A control cabinet with 400 V inside rides on the back of a rolling shielding door. Its front must close with tools only, and come right off for service.

Heights are from the surface that the cabinet stands on, widths from its middle, depths back from the front's outer face.
- The cabinet is 900 wide and 513 high.
- Its side walls end at depth 35. Its floor and roof, 2 thick and 896 wide, run on to depth 10, and from there 880 wide to their lips.
- Its floor and roof have upright lips at depth 2, with M6 nuts at ±400, heights 19 and 494.
- An earth wire with an M6 lug ends at −330, height 103, inside.
- The front must lift away without scraping the surface below.
- Slow, smooth travel in clean indoor air.
- 12 a year.

Hinges would need room to swing and would save nothing on a front that is seldom opened. Four M6 screws through 6.6 mm holes hold it to the lips, and it comes off towards the fitter.

It is one piece of 2 mm DC01 with two bends. The 900 mm face has a return of 32 mm at each side, which stiffens the upright edges and closes the corner to within 3 mm of the side walls. Top and bottom need no returns, since the cabinet's lips back them.

The sheet begins 3 mm above the surface below, so its lower edge doesn't rub the paint, and ends 3 mm below the roof's top, which makes it 507 high. If it ended level with the roof, the returns would have no play there: they stand 896 mm apart inside, which is just the roof's width, so once both were painted they would jam on its edges. As it is, they end 1 mm below the roof's underside, and begin 1 mm above the floor.

A loose steel front must be earthed, so a 6 mm hole at −330, height 103, takes a pressed-in stud for the lug. That place is masked before powder coating. Laser and press brake suit a dozen a year.

CAD program (CadQuery, mm):

```python
"""Cabinet door."""

import cadquery as cq

BEND_R = {2: 2, 3: 3, 4: 4, 5: 5, 6: 8}  # inside radius for each sheet thickness
CLEARANCE = {4: 4.5, 5: 5.5, 6: 6.6, 8: 9, 10: 11, 12: 13.5, 16: 16.5, 20: 22}
SHEET = 2  # the sheet's thickness
HOUSING_TOP = 897
CABINET_HALF = 450
CABINET_TOP = 1410
DOOR_RETURN = 32
DOOR_SCREW_Y, DOOR_SCREW_IN = (-400, 400), 19
EARTH_DOOR = (-330, 1000)

half, height = CABINET_HALF, CABINET_TOP - HOUSING_TOP
door = (
    cq.Workplane("XY", origin=(0, 0, 3))
    .polyline([
        (-DOOR_RETURN, -half),
        (0, -half),
        (0, half),
        (-DOOR_RETURN, half),
        (-DOOR_RETURN, half - SHEET),
        (-SHEET, half - SHEET),
        (-SHEET, -half + SHEET),
        (-DOOR_RETURN, -half + SHEET),
    ])
    .close()
    .extrude(height - 6)  # 1 clear of floor and roof
    .edges("|Z and >>X[-2]").fillet(BEND_R[SHEET])
    .edges("|Z and >X").fillet(BEND_R[SHEET] + SHEET)
)
door = (
    door.copyWorkplane(cq.Workplane("YZ"))
    .pushPoints([(y, z) for y in DOOR_SCREW_Y for z in (DOOR_SCREW_IN, height - DOOR_SCREW_IN)])
    .hole(CLEARANCE[6])
)
door = (
    door.copyWorkplane(cq.Workplane("YZ"))
    .pushPoints([(EARTH_DOOR[0], EARTH_DOOR[1] - HOUSING_TOP)])
    .hole(6)
)

result = door
```
